- Job: ties the tops of a pallet truck's two side plates together at their front ends, and carries the motor hood.
- Datum: truck centre line, level with the side plates' top edges, at their front ends. X runs forward.
- Side plates: steel, inner faces at y ±390, ending at X 0.
- A steel rail is welded along the top of each side plate and also ends at X 0. It overhangs inward to y ±380, with its underside at datum height.
- Two hood posts, 20 in diameter, stand on it at X 35, y ±40. Their feet are at datum height.
- The battery lid's side walls rest at datum height at y ±375, behind X 0.
- A plate of controllers is lifted out upward behind the part; keep X −138 to −64 free.
- The hood's inside begins at about X 100.
- Load: a person leaning on the hood, 500 N shared by the posts.
- Indoors; 150 a year.

The bar must bridge 780 mm, stay out of the controllers' way and reach forward under the posts. A flat plate of S235, laser-cut and welded to both side plates, does all three. It is 10 mm thick with its top at datum height, so lid and posts share one level.

The rear edge is straight at X −40, which leaves 24 mm to the controllers. At the side plates the bar is 40 mm wide, the length available for the weld. From y ±300 the front edge slopes out to X 60, so the middle is 100 mm wide and each post has 15 mm of plate in front of it.

If the welds hold the ends rigidly, 250 N at each post gives 48 N·m there. Over 40 × 10 mm that is 72 MPa, well under the steel's 235.

The welds have less to hold by. The rails cover the upper seams, so the ends can be welded only from below. On square ends a fillet with a throat of 5 mm would see about 290 MPa, more than the steel's 235. So the lower edge of each end has a bevel 8 mm deep at 45°, which the weld fills from below. Over 40 × 8 mm the stress is then 113 MPa.

The model, in build123d:

```python
"""Hood bar. The origin is on the truck's centre line, 600 behind the brief's datum and 880 below it."""

from build123d import *

FORE, AFT, FAR, NEAR, UP, DOWN = (Vector(v) for v in ((1, 0, 0), (-1, 0, 0), (0, 1, 0), (0, -1, 0), (0, 0, 1), (0, 0, -1)))
HALF = 400
BODY_TOP = 880
SIDE_X, SIDE_T = (170, 600), 10
INSIDE = HALF - SIDE_T
HOOD_BAR_X, HOOD_BAR_T, HOOD_BAR_BEVEL = (560, 660), 10, 8


def level(z):
    """Sketch in (x, y)."""
    return Plane.XY.offset(z)


def outline(plane, points):
    """A closed sketch through (u, v), or (u, v, radius) at a round corner."""
    with BuildSketch(plane) as sketch:
        Polygon(*[p[:2] for p in points], align=None)
        for p in points:
            if len(p) > 2 and p[2]:
                fillet(sketch.vertices().sort_by_distance((p[0], p[1], 0))[0], p[2])
    return sketch.sketch


half = [(HOOD_BAR_X[0], INSIDE), (SIDE_X[1], INSIDE), (SIDE_X[1], 300), (HOOD_BAR_X[1], 100)]
with BuildPart() as p:
    extrude(outline(level(BODY_TOP), half + [(x, -y) for x, y in half[::-1]]), HOOD_BAR_T, dir=DOWN)
    chamfer(p.edges().filter_by(Axis.X).group_by(Axis.Z)[0], HOOD_BAR_BEVEL)  # the welds to the side plates fill it from below

result = p.part
```
